A profile along the side of a linear axis shields three sensors and their leads. Its front end, which faces the operator of a laser welder, is open. This part closes it.

Dimensions are in mm, out from the axis's side wall and up from its underside.

- The profile's channel reaches 24 out, and from 7 to 61 up. Its end has M3 threads, 9 deep, at (18, 12) and (18, 56).
- The axis's own end plate stands beside the opening and reaches 4 out. The two must not touch.
- The edge is within reach of hands, and weld spatter arrives now and then.
- There is no load beyond a knock.
- 120 a year.

Nothing loads this part, so a flat plate is enough: 3 mm 5052 sheet, laser-cut. It is stiff enough to take a knock between two screws, and aluminium does not rust at a cut edge. A moulded plug would look neater, but 120 a year do not pay for a mould.

The plate is 21.5 × 55 mm. It starts 4.5 mm out, which leaves 0.5 mm to the end plate, and the end plate itself covers the strip beside it. On the outside it laps the channel by 2 mm, and on top by 1 mm. The plate moves with the profile that it is screwed to, so the laps need only cover the 0.2 mm of play each way in its holes.

Two 3.4 mm holes match the M3 threads, one near each end, so the plate cannot turn. The corners have a 2 mm radius for the operator's hands. That does nothing for the long edges, which come sharp from the laser, one of them 2 mm proud of the channel. So all outer edges are deburred after cutting and broken by 0.5 mm, on both faces. On top this leaves 0.5 mm of the lap against the channel's end, still more than the 0.2 mm of play.

The model, in build123d:

```python
"""Duct cap."""

from collections import namedtuple
from build123d import *

EX = Vector(1, 0, 0)
EZ = Vector(0, 0, 1)
CLEAR = {3: 3.4, 4: 4.5, 5: 5.5, 6: 6.6, 8: 9}
Screw = namedtuple("Screw", "d nut_d flange_d flat circle bolt journal drive_end bearing_d bearing_w tail tail_bearing_d trough block_holes cap_holes stop_holes")
SCREW_16 = Screw(16, 28, 48, 40, 38, 5, 12, 10, 28, 8, 10, 26, 56, 41, 26, 34)  # DIN 69051 nut, 7001 and 6000 bearings
Motor = namedtuple("Motor", "frame length spigot circle bolt plugs")
Module = namedtuple("Module", "name length width plate_w cover_w deck_w bars rail_gauge rail_l screw lead nut_l motor stroke drawn rows dowels")
Y_AXIS = Module("Y", length=950, width=144, plate_w=152, cover_w=116, deck_w=148, bars=(63, 74), rail_gauge=90, rail_l=870, screw=SCREW_16, lead=10, nut_l=57,
                motor=Motor(60, 98, 50, 70, 5, (44, 16)), stroke=(166, 766), drawn=708, rows=(60, 220, 400, 580, 753, 906), dowels=(100, 740))
DUCT_CAP_SCREWS = [(18, 12), (18, 56)]
TRAY_T = 3
EDGE_BREAK = 0.5  # for the operator's hands


def level(spots, z):
    return [(p[0], p[1], z) for p in spots]


def block(x, y, z, r=0, mode=Mode.ADD):
    """A box between pairs of limits, its upright edges rounded by r. A single number is a width about 0."""
    (x0, x1), (y0, y1), (z0, z1) = (sorted(s) if isinstance(s, tuple) else (-s / 2, s / 2) for s in (x, y, z))
    with BuildSketch(Plane(((x0 + x1) / 2, (y0 + y1) / 2, z0), x_dir=EX), mode=Mode.PRIVATE) as outline:
        if r:
            RectangleRounded(x1 - x0, y1 - y0, r)
        else:
            Rectangle(x1 - x0, y1 - y0)
    extrude(outline.sketch, z1 - z0, mode=mode)


def boss(spots, d, length, way=EZ, mode=Mode.ADD):
    with Locations(*[Plane(p, z_dir=way).location for p in spots]):
        Cylinder(d / 2, length, align=(Align.CENTER, Align.CENTER, Align.MIN), mode=mode)


def drill(spots, d, depth, way=-EZ):
    boss(spots, d, depth, way, Mode.SUBTRACT)


with BuildPart() as cap:
    block(((Y_AXIS.plate_w - Y_AXIS.width) / 2 + 0.5, 26), (7, 62), (0, TRAY_T), 2)
    for face in (0, -1):  # the outline on both faces, before the holes are drilled
        chamfer(cap.edges().group_by(Axis.Z)[face], EDGE_BREAK)
    drill(level(DUCT_CAP_SCREWS, TRAY_T), CLEAR[3], TRAY_T)

result = cap.part
```
